- One of two supports that hang a battery board under a driver board in a robot car, one on each side.
- Datum: vehicle centreline and mid-wheelbase, z 0 on the battery board's top; right-hand side given, in mm.
- Driver board: underside at z 14, M2.5 fixings at x 24.5, y 20.5 and -37.5, on posts of any length.
- Battery board: M2.5 threaded spacers, tops at z 3, at x 20.5, y 37.5 and -50.5.
- Keep the middle, within x 16, free for plugs and leads. The body's wall stands at x 36.
- Load: battery and board weigh about 2 N; allow three times that for hard set-downs, shared by both supports.
- Dry, enclosed. 4,000 a year, both sides together.

The two hole patterns don't line up: the battery's fixings lie 4 mm further in and up to 17 mm beyond the posts. A flat strip bridges them without a bend. It is laser cut from 3 mm 5052, and since it is flat, the same piece turned over serves the left side.

The strip runs 10 mm wide between x 20.5 and 30.5, clear of the wall by 5.5 mm. Only its ends reach in to x 16.5, round the battery's screws, so the middle stays open.

A quarter of 6 N at a 17 mm overhang gives 26 N mm. At the post's 2.9 mm hole, 7.1 mm of width remains, and the stress is 26 / 10.7 = 2.4 MPa. Strength is no issue at 3 mm. On 3 mm spacers and 8 mm posts, the strip fills the 14 mm between the boards exactly.

The model, in FreeCAD:

```python
"""Battery hanger. The right-hand strip; turned over, it is the left-hand one.
x and y are the vehicle's; z 0 is the strip's underside, 3 mm above the battery board's top."""

import math
import FreeCAD as App
import Part
from FreeCAD import Vector

SIDES = (1, -1)
CLEAR = {1.6: 1.8, 2: 2.3, 2.5: 2.9, 3: 3.3, 4: 4.5}  # clearance holes by screw size
STACK_X, STACK_Y = 24.5, (20.5, -37.5)
STACK = [(s * STACK_X, y) for y in STACK_Y for s in SIDES]
HANGER_T = 3
BATTERY_HOLES = [(s * 20.5, y) for y in (37.5, -50.5) for s in SIDES]


def outline(points, radius):
    """A polygon with rounded corners."""
    corners, arcs = [Vector(x, y, 0) for x, y in points], []
    for k, p in enumerate(corners):
        back = (corners[k - 1] - p).normalize()
        on = (corners[(k + 1) % len(corners)] - p).normalize()
        half = back.getAngle(on) / 2
        reach = radius / math.tan(half)
        middle = p + (back + on).normalize() * (radius / math.sin(half) - radius)
        arcs.append((p + back * reach, middle, p + on * reach))
    edges = []
    for a, b in zip(arcs, arcs[1:] + arcs[:1]):
        edges.append(Part.Arc(*a).toShape())
        edges.append(Part.LineSegment(a[2], b[0]).toShape())
    return Part.Face(Part.Wire(edges))


(x, front), (_, rear) = BATTERY_HOLES[::2]
hanger = outline([(x - 4, front + 4), (x + 2, front + 4), (x + 10, front - 6), (x + 10, rear + 6), (x + 2, rear - 4), (x - 4, rear - 4), (x - 4, rear + 2), (x, rear + 7), (x, front - 7), (x - 4, front - 2)], 2).extrude(Vector(0, 0, HANGER_T))
for hole_x, hole_y in STACK[::2] + BATTERY_HOLES[::2]:
    hanger = hanger.cut(Part.makeCylinder(CLEAR[2.5] / 2, HANGER_T + 2, Vector(hole_x, hole_y, -1)))

result = hanger
Part.show(result)
```
